- **Job:** fix a pulley hub to a shaft, centred and removable.
- **Datum:** shaft axis; lengths from the hub's mouth.
- **Hub:** bore 55.35 mm at the mouth, narrowing 1 in 16 on diameter for 31.75 mm. Three plain and three tapped 1/4-20 holes, each set at 120° on a 68.26 mm circle. Screws may enter from either side.
- **Shaft:** 36.51 mm, up to 0.076 mm under. Its full-length key is 9.525 mm wide, its top 22.39 mm from the axis. The part must slide on by hand, then grip.
- **Screws:** 9.6 kN each, three at once; washers 12.4 mm across; tips reach up to 14.3 mm past the hub's mouth.
- **Torque:** 565 N m, which the key may have to carry alone.
- **Run-out:** 0.05 mm, hub seat to shaft.
- **Room:** 90 mm across, 50 mm long.
- **Surroundings:** indoors, sometimes damp; fitted dry.
- **Quantity:** 5,000 a year, stock cutters only.

A part that slides on and then grips has to shrink, so one 1.8 mm slit runs through flange and barrel. It lies opposite the keyway, whose thinner wall bends.

The cone reaches 55.35 mm at 6.4 mm from the flange. The hub touches there and still has room to be drawn on. A 3.2 mm straight neck joins it to the flange.

The flange is 81.5 mm across, which seats centred washers fully, and 14.3 mm thick, which hides the screw tips. Three 7.1 mm plain holes alternate with three tapped ones, so screws can enter from either side.

The keyway is 9.555 mm wide, with its floor 22.67 mm from the axis: the bore closes before the key touches. With torque on the key alone, its flank sees about 155 MPa, half the yield of ductile iron.

Sand casting saves cutting the flange from solid bar. Cone and bore are turned in one chucking for run-out, and the slit is sawn last because the body springs.

The model, in OpenSCAD:

```openscad
// Bushing. Axis along z, outer flange face on z = 0, keyway toward +x, slit toward -x.

$fn = 96;

IN = 25.4;
EPS = 0.01;

FLANGE_D = 81.5;
FLANGE_T = 14.3;
LENGTH = 42.9;
SLIT_W = 1.8;
EDGE = 0.3;  // chamfer on the rim and on the bore's mouths
TIP_CHAMFER = 0.5;  // leads the cone into the hub
ROOT_R = 0.8;  // fillet under the flange, clear of the tightened hub
CONE_D = 55.55;  // large end, under the flange
NECK_L = 3.2;  // straight from flange to cone, so that a gap stays when the hub is drawn on
TAPER = 1 / 16;  // on the diameter
BOLT_CIRCLE = 68.26;
SCREWS = 3;
THREAD_D = 6.35;
CLEAR_D = 7.1;  // normal clearance for 1/4 in, ASME B18.2.8: the holes shift as the slit closes
CLEAR_SINK_D = 7.6;  // 90 degree mouths on both faces
THREAD_SINK_D = 6.6;  // on the inner face, where the screws come in from the hub
CLEAR_ANGLE = 30;  // first hole of each set, from the keyway
THREAD_ANGLE = 90;
SHAFT_D = 23 / 16 * IN;
BORE_D = SHAFT_D + 0.045;  // middle of F8: slides on a full-size shaft after slitting and coating
KEY_W = 9.555;  // ANSI B17.1 allows 9.525 to 9.576
KEY_PLAY = 0.25;  // over the key, so that the bore closes on the shaft and not on the key
KEY_R = 0.2;  // within the least play, so it clears a key with sharp corners
BARREL_L = LENGTH - FLANGE_T;
TIP_D = CONE_D - TAPER * (BARREL_L - NECK_L);
KEY_FLOOR = sqrt(pow(BORE_D, 2) - pow(KEY_W, 2)) / 2 + KEY_W / 2 + KEY_PLAY;  // from the axis
CONE_ANGLE = atan(TAPER / 2);  // between the cone's side and the axis

module section() {
    polygon(concat(
        [
            [BORE_D / 2 + EDGE, 0],
            [FLANGE_D / 2 - EDGE, 0],
            [FLANGE_D / 2, EDGE],
            [FLANGE_D / 2, FLANGE_T - EDGE],
            [FLANGE_D / 2 - EDGE, FLANGE_T]
        ],
        // Root fillet
        [for (i = [0 : 16]) let (a = 270 - 90 * i / 16)
            [CONE_D / 2 + ROOT_R + ROOT_R * cos(a), FLANGE_T + ROOT_R + ROOT_R * sin(a)]],
        [
            [CONE_D / 2, FLANGE_T + NECK_L],
            [TIP_D / 2 + TIP_CHAMFER * sin(CONE_ANGLE), LENGTH - TIP_CHAMFER * cos(CONE_ANGLE)],
            [TIP_D / 2 - TIP_CHAMFER, LENGTH],
            [BORE_D / 2 + EDGE, LENGTH],
            [BORE_D / 2, LENGTH - EDGE],
            [BORE_D / 2, EDGE]
        ]
    ));
}

module on_bolt_circle(start) {
    for (i = [0 : SCREWS - 1])
        rotate(start + i * 360 / SCREWS)
            translate([BOLT_CIRCLE / 2, 0, 0])
                children();
}

module flange_hole(d) {
    translate([0, 0, -EPS])
        cylinder(h = FLANGE_T + 2 * EPS, d = d);
}

// 90 degree countersink, open upward at z = 0
module sink(d) {
    translate([0, 0, -d / 2])
        cylinder(h = d / 2 + EPS, r1 = 0, r2 = d / 2 + EPS);
}

difference() {
    // Flange and tapered barrel
    rotate_extrude($fn = 192)
        section();

    // Plain holes
    on_bolt_circle(CLEAR_ANGLE) {
        flange_hole(CLEAR_D);
        rotate([180, 0, 0])
            sink(CLEAR_SINK_D);
        translate([0, 0, FLANGE_T])
            sink(CLEAR_SINK_D);
    }

    // Tapped holes
    on_bolt_circle(THREAD_ANGLE) {
        flange_hole(THREAD_D);
        translate([0, 0, FLANGE_T])
            sink(THREAD_SINK_D);
    }

    // Keyway
    translate([0, 0, -EPS])
        linear_extrude(LENGTH + 2 * EPS)
            offset(r = KEY_R)
                offset(delta = -KEY_R)
                    translate([0, -KEY_W / 2])
                        square([KEY_FLOOR, KEY_W]);

    // Slit through flange and barrel, which lets the bore close on the shaft
    translate([-FLANGE_D, -SLIT_W / 2, -EPS])
        cube([FLANGE_D, SLIT_W, LENGTH + 2 * EPS]);
}
```
